Design the floor base of a slewing palletizing robot; 12 a year, indoors. Datum: floor at the turning centre, x forward, z up.

- Floor: sixteen M36 anchors, 1,616 circle, ±5° and ±15° from each diagonal.
- Slewing ring: Ø1,190, seat z 690, 24 M20 on 1,124 from 7.5°.
- Drive's torque plate: Ø884, underside z 478, 24 M16 on 850. Nuts hang below.
- Stop lever: 60 thick from z 578, two 2.5 washers, Ø30 × 160 pin at x −492; reaches 226 rearward, swings ±28°. Crush slugs Ø46 × 70 on M10 studs at (−553, ±148, 608), 66.3° off x.
- Connector box, x −757: M10 at y ±170, z 50 and 200, and at y 170, z 125. Cable opening 280 × 140, centre z 135.
- M12×1.5 drain at y 636, z 350; Ø12 gauge hole, radius 611, 140°.

Loads: 180 kN down, 180 kN m tipping from the payload alone, 93 kN m torque, 450 kN on a slug. A Ø1,284 skirt turns outside, down to z 643, its lug to z 605.

The base must join a wide anchor circle to a smaller ring and let a lever through its wall. I cast it in ductile iron in a printed sand mould, which gives the hollow drum, inner floor and lever window without core boxes.

The drum wall is about 44 mm. Away from the lever's window, the payload's tipping stresses it by only 180 kN m / (π × 610² × 44) = 3.5 MPa, so its strength is ample. The rim under the ring is 50 thick, 2.5 diameters of M20 thread. An inner floor takes the torque plate.

Below, the wall widens to a 60 mm foot plate with six ribs. Two channels 10 deep leave four feet at the anchor groups, so it stands on its corners and only those are milled.

A rear ledge holds the lever's pin above and below the window. The window's sides are the slugs' seats, so a stop pushes straight into the casting. The cable duct ends in a flat face for the box.

CAD program (build123d, mm):

```python
"""Base."""

from functools import cache
from math import asin, cos, degrees, radians, sin, tan
from typing import NamedTuple
from build123d import *

UP = (0, 0, 1)
DOWN = (0, 0, -1)
AHEAD = (1, 0, 0)
NEAR = (0, -1, 0)
PITCH = {3: 0.5, 4: 0.7, 5: 0.8, 6: 1, 8: 1.25, 10: 1.5, 12: 1.75, 16: 2, 20: 2.5, 24: 3, 36: 4, 40: 1.5, 45: 3}  # M40 and M45 are fine threads
CLEARANCE = {3: 3.4, 4: 4.5, 5: 5.5, 6: 6.6, 8: 9, 10: 11, 12: 13.5, 16: 17.5, 20: 22, 24: 26, 36: 39}  # ISO 273, medium
DRAFT = 1.5
LEAD_IN = 1  # chamfer at the mouth of each seat and the end of each shaft
EDGE_BREAK = 0.5  # chamfer at the mouth of a hole that a hand meets
REAM_STOCK = 0.3


class Holes(NamedTuple):
    """Like holes that start at the points `at`. kind: "drill", "ream" or "tap"; depth is that of the full diameter or thread; sink, the countersink's diameter."""
    at: list
    along: tuple
    d: float
    depth: float
    kind: str = "drill"
    sink: float = 0
    pitch: float = 0

    @property
    def lead(self):
        return self.pitch or PITCH[self.d]

    @property
    def drill(self):
        return round(self.d - (self.lead if self.kind == "tap" else REAM_STOCK if self.kind == "ream" else 0), 1)

    @property
    def drilled(self):
        return self.depth + (3 * self.lead if self.kind == "tap" else 0)


class Recess(NamedTuple):
    """Like round recesses with flat floors. cored: the hole that is there before; spigot: what is left standing in the middle; fit: it is a seat, and has a lead-in."""
    at: list
    along: tuple
    d: float
    depth: float
    cored: float = 0
    fit: bool = False
    spigot: float = 0


def polar(radius, angle, z=0, about=(0, 0)):
    return (about[0] + radius * cos(radians(angle)), about[1] + radius * sin(radians(angle)), z)


def circle_of(d, count, z, start=0, about=(0, 0)):
    return [polar(d / 2, start + 360 * k / count, z, about) for k in range(count)]


def level(points, z):
    return [(p[0], p[1], z) for p in points]


def through(at, along, size, depth, mouth=0):
    """mouth: the diameter at which its edge is broken."""
    return Holes(at, along, CLEARANCE[size], depth, sink=mouth and mouth + 2 * EDGE_BREAK)


def oil_port(at, along, depth):
    """For a taper plug DIN 906, which seals in its thread."""
    return Holes(at, along, 12, depth, "tap", pitch=1.5)


FOOT_D, FOOT_HIGH, FOOT_FRONT, FOOT_REAR, FOOT_SIDE, RELIEF_WIDE, RELIEF_HIGH = 1720, 60, 812, -757, 776, 370, 10
BASE_TOP = 696
RING_Z = 690
BASE_FLOOR = 483
BASE_OPENING, FLOOR_OPENING, FLOOR_UNDER = 990, 800, 438
BASE_WALL = [(1380, 0), (1484, 0), (1480, 58), (1310, 292), (1274, 292), (1252, BASE_TOP), (BASE_OPENING, BASE_TOP), (BASE_OPENING, 640), (1150, 640), (1170, 625), (1175, BASE_FLOOR),
             (FLOOR_OPENING, BASE_FLOOR), (FLOOR_OPENING, FLOOR_UNDER), (1178, FLOOR_UNDER), (1186, 280), (1376, 50)]
PLATE_D = 884
PLATE_THICK = 5
PLATE_Z, PLATE_BOLTS = BASE_FLOOR - PLATE_THICK, circle_of(850, 24, 0)
BASE_DRAIN = (0, 636, 350)  # a hose leads to it from the bottom of the reducer
LEVER_X, LEVER_Z, LEVER_THICK, LEVER_HUB, LEVER_TIP, LEVER_LONG, LEVER_SWING, LEVER_PLAY, LEVER_PIN = -492, 578, 60, 82, 52, 200, 28, 4, (30, 160)
LEVER_LEDGE, LEVER_LEDGE_Z, LEVER_WASHER, LEVER_FLOAT = [(-466, 85, 10), (-520, 205, 10), (-570, 205), (-612, 60)], 520, (LEVER_PIN[0] + 0.2, 42, 2.5), 1
LEVER_PIN_DEEP = LEVER_PIN[1] + 0.3  # the slewing ring lies over the pin and keeps it in
LEVER_TAPER = degrees(asin((LEVER_HUB - LEVER_TIP) / 2 / LEVER_LONG))
LEVER_FLANK = LEVER_SWING - LEVER_TAPER
SLUG, SLUG_OUT, SLUG_STUD = (46, 70), 115, (10, 35)  # diameter and length; how far along the lever's flank it stands


def by_flank(side, along, off):
    """A point beside the lever at one end of its swing: along its flank, and square off it."""
    x, y, _ = polar(along, LEVER_FLANK, 0, polar(LEVER_HUB / 2 + off, LEVER_FLANK + 90))
    return LEVER_X - x, side * y


SLUG_SEATS = [Holes([(*by_flank(side, SLUG_OUT, SLUG[1]), LEVER_Z + LEVER_THICK / 2)], polar(1, side * (90 - LEVER_FLANK)), SLUG_STUD[0], 22, "tap") for side in (1, -1)]
HOME_D = 12
HOME_1 = (611, 140)


def homing(at, along, depth=20):
    return Holes([at], along, HOME_D, depth, "ream", HOME_D + 2)


BASE_RIBS, BASE_RIB_FOOT, BASE_RIB_HEAD = (45, 90, 135, 225, 270, 315), (705, 768, 56), (640, 664, 44)  # from radius, to radius, width
DUCT_WIDE, DUCT_HIGH, DUCT_WALL, DUCT_MOUTH, DUCT_MOUTH_Z, DUCT_CORNER = 390, 245, 32, (280, 140), 135, 20
NOSE, NOSE_HIGH, NOSE_WIDE = 817, 183, 260
RING_OUT = 1190
RING_OUTER_BOLTS = 1124
RING_BOLT_COUNT = 24
ANCHOR_BOLTS = [polar(808, corner + step, FOOT_HIGH) for corner in (45, 135, 225, 315) for step in (-15, -5, 5, 15)]  # for M36 floor anchors
ANCHOR_SEATS = Recess(ANCHOR_BOLTS, DOWN, 70, 2)
BOX_SCREWS, EARTH_SCREW = [(y, z) for y in (-170, 170) for z in (50, 200)], (170, 125)
BOX_HOLES = [*BOX_SCREWS, EARTH_SCREW]
BASE_CUTS = dict(
    ring_seat=Recess([(0, 0, BASE_TOP)], DOWN, RING_OUT + 0.1, BASE_TOP - RING_Z, cored=BASE_OPENING, fit=True),
    plate_seat=Recess([(0, 0, BASE_FLOOR)], DOWN, PLATE_D + 8, PLATE_THICK, cored=FLOOR_OPENING),
    anchors=through(ANCHOR_BOLTS, DOWN, 36, FOOT_HIGH + 4, CLEARANCE[36] + 2 * ANCHOR_SEATS.depth),
    ring=Holes(circle_of(RING_OUTER_BOLTS, RING_BOLT_COUNT, RING_Z, 7.5), DOWN, 20, 56, "tap"),
    plate=Holes(level(PLATE_BOLTS, PLATE_Z), DOWN, 16, PLATE_Z - FLOOR_UNDER + 4, "tap"),
    lever=Holes([(LEVER_X, 0, RING_Z)], DOWN, LEVER_PIN[0], LEVER_PIN_DEEP, "ream", LEVER_PIN[0] + 2),
    far_slug=SLUG_SEATS[0],
    near_slug=SLUG_SEATS[1],
    drain=oil_port([BASE_DRAIN], NEAR, 51),
    home=homing(polar(*HOME_1, BASE_TOP), DOWN),
    box=Holes([(FOOT_REAR, y, z) for y, z in BOX_HOLES], AHEAD, 10, 23, "tap"))


def outline(corners, on=Plane.XY):
    """A sketch through corners (x, y), or (x, y, radius) where they are rounded."""
    if sum(a[0] * b[1] - a[1] * b[0] for a, b in zip(corners, corners[1:] + corners[:1])) < 0:
        corners = corners[::-1]
    with BuildSketch(on) as sketch:
        Polygon(*[corner[:2] for corner in corners], align=None)
        for x, y, *radius in corners:
            if radius:
                fillet(sketch.vertices().sort_by_distance((x, y, 0))[0], radius[0])
    return sketch.sketch


def mirrored(corners):
    """The corners of half an outline, and those of its other half across the x axis."""
    return corners + [(x, -y, *radius) for x, y, *radius in corners[::-1]]


def section(corners, on=Plane.XZ):
    """Half a section to revolve about z, through corners (diameter, z) or (diameter, z, radius)."""
    return outline([(d / 2, *rest) for d, *rest in corners], on)


def rounds(d, centres=((0, 0),), on=Plane.XY, bore=0):
    with BuildSketch(on) as sketch:
        with Locations(*[centre[:2] for centre in centres]):
            Circle(d / 2)
            if bore:
                Circle(bore / 2, mode=Mode.SUBTRACT)
    return sketch.sketch


def oblong(x0, x1, y0, y1, radius=0, on=Plane.XY):
    return outline([(x, y, radius) if radius else (x, y) for x, y in ((x0, y0), (x1, y0), (x1, y1), (x0, y1))], on)


def centred(size, at=(0, 0), radius=0, on=Plane.XY):
    return oblong(at[0] - size[0] / 2, at[0] + size[0] / 2, at[1] - size[1] / 2, at[1] + size[1] / 2, radius, on)


def at_z(z):
    return Plane.XY.offset(z)


def at_x(x):
    return Plane.YZ.offset(x)


def drafted(sketch, above, below=0, edge=0):
    """A cast block that tapers both ways from the parting at z = 0, with its free edges rounded."""
    with BuildPart() as block:
        for height, way in ((above, UP), (below, DOWN)):
            if height:
                with BuildPart():
                    half = extrude(sketch, height, dir=way)
                    half = draft([face for face in half.faces() if abs(face.normal_at().Z) < 0.5], Plane.XY, DRAFT * way[2])
                    if edge:
                        fillet(half.faces().sort_by(Axis((0, 0, 0), way))[-1].edges(), edge)
    return block.part


def boss(d, at, above, below=0):
    """A round cast boss that tapers both ways from the parting."""
    lean = 2 * tan(radians(DRAFT))
    corners = [(0, -below), *([(d - lean * below, -below)] if below else []), (d, 0), *([(d - lean * above, above)] if above else []), (0, above)]
    return Pos(at[0], at[1]) * revolved(corners)


def revolved(corners):
    with BuildPart() as part:
        revolve(section(corners), Axis.Z)
    return part.part


def tool_for(cut):
    """What one hole or recess takes away, from z = 0 down; threads are plain, at the major diameter."""
    if isinstance(cut, Recess):
        lead = LEAD_IN if cut.fit else 0
        inner = [(cut.spigot, -cut.depth), (cut.spigot, -lead), (cut.spigot - 2 * lead, 0)] if cut.spigot else [(0, -cut.depth), (0, 0)]
        corners = [(cut.d + 2 * lead, 0), (cut.d, -lead), (cut.d, -cut.depth), *inner]
    else:
        mouth = [(cut.sink, 0), (cut.d, (cut.d - cut.sink) / 2)] if cut.sink else [(cut.d, 0)]
        corners = [(0, 0), *mouth, (cut.d, -cut.depth), (cut.drill, -cut.depth), (cut.drill, -cut.drilled), (0, -cut.drilled - cut.drill / 2 / tan(radians(59)))]
    return revolved(list(dict.fromkeys(corners)))


def facing(point, along):
    """A place at point whose -z points along."""
    return Location(Plane(point, z_dir=-Vector(along)))


def listed(cuts):
    return list(cuts.values()) if isinstance(cuts, dict) else list(cuts)


def machine(cuts):
    """Cuts the recesses and holes into the part that is being built."""
    tools = [(cut, tool_for(cut)) for cut in listed(cuts)]
    if tools:
        add([facing(point, cut.along) * tool for cut, tool in tools for point in cut.at], mode=Mode.SUBTRACT)


def lever_window(on):
    """Its sides are the slugs' seats."""
    far_side, near_side = [[by_flank(side, 0, LEVER_PLAY - 1), (*by_flank(side, SLUG_OUT - 45, SLUG[1]), 10), by_flank(side, LEVER_LONG + 40, SLUG[1])] for side in (1, -1)]
    with BuildSketch(on) as sketch:
        add(outline(far_side + near_side[::-1]))
        add(rounds(LEVER_HUB + 2 * LEVER_PLAY, [(LEVER_X, 0)]))
        add(oblong(LEVER_X, LEVER_X + LEVER_HUB, -LEVER_TIP, LEVER_TIP))
    return sketch.sketch


@cache
def cast_base():
    with BuildPart() as base:
        add(boss(FOOT_D, (0, 0), FOOT_HIGH))
        add(drafted(oblong(FOOT_REAR - 5, FOOT_FRONT, -FOOT_SIDE, FOOT_SIDE), FOOT_HIGH), mode=Mode.INTERSECT)
        revolve(section(BASE_WALL), Axis.Z)
        with BuildPart(mode=Mode.PRIVATE) as rib:
            loft([oblong(r0, r1, -wide / 2, wide / 2, 8, at_z(z)) for (r0, r1, wide), z in ((BASE_RIB_FOOT, FOOT_HIGH - 2), (BASE_RIB_HEAD, 282))])
        add([Rot(0, 0, angle) * rib.part for angle in BASE_RIBS])
        add(drafted(oblong(FOOT_REAR - 10, -600, -DUCT_WIDE / 2, DUCT_WIDE / 2), DUCT_HIGH, edge=8))
        add(drafted(oblong(660, NOSE, -NOSE_WIDE / 2, NOSE_WIDE / 2, 10), NOSE_HIGH, edge=5))
        split(bisect_by=at_x(FOOT_REAR))
        revolve(section([(0, 0), BASE_WALL[0], *BASE_WALL[:-3:-1], (0, BASE_WALL[-2][1])]), Axis.Z, mode=Mode.SUBTRACT)
        add(drafted(oblong(560, NOSE - DUCT_WALL, DUCT_WALL - NOSE_WIDE / 2, NOSE_WIDE / 2 - DUCT_WALL, 15), NOSE_HIGH - DUCT_WALL), mode=Mode.SUBTRACT)
        add(drafted(oblong(FOOT_REAR + DUCT_WALL, -540, -150, 150, 15), DUCT_HIGH - DUCT_WALL), mode=Mode.SUBTRACT)
        extrude(centred(DUCT_MOUTH, (0, DUCT_MOUTH_Z), DUCT_CORNER, at_x(FOOT_REAR)), DUCT_WALL + 10, mode=Mode.SUBTRACT)
        extrude(outline(mirrored(LEVER_LEDGE), at_z(LEVER_LEDGE_Z)), RING_Z - LEVER_LEDGE_Z)
        extrude(lever_window(at_z(LEVER_Z - LEVER_WASHER[2])), LEVER_THICK + 2 * LEVER_WASHER[2] + LEVER_FLOAT, mode=Mode.SUBTRACT)
        for plane in (Plane.XZ, Plane.YZ):  # two channels leave four feet
            extrude(outline([(-RELIEF_WIDE / 2, 0), (RELIEF_WIDE / 2, 0), (RELIEF_WIDE / 2 - 3, RELIEF_HIGH), (3 - RELIEF_WIDE / 2, RELIEF_HIGH)], plane), FOOT_D / 2, both=True, mode=Mode.SUBTRACT)
        machine([ANCHOR_SEATS])
    return base.part


blank = cast_base()
cuts = BASE_CUTS

with BuildPart() as part:
    add(blank)
    machine(cuts)

result = part.part
```
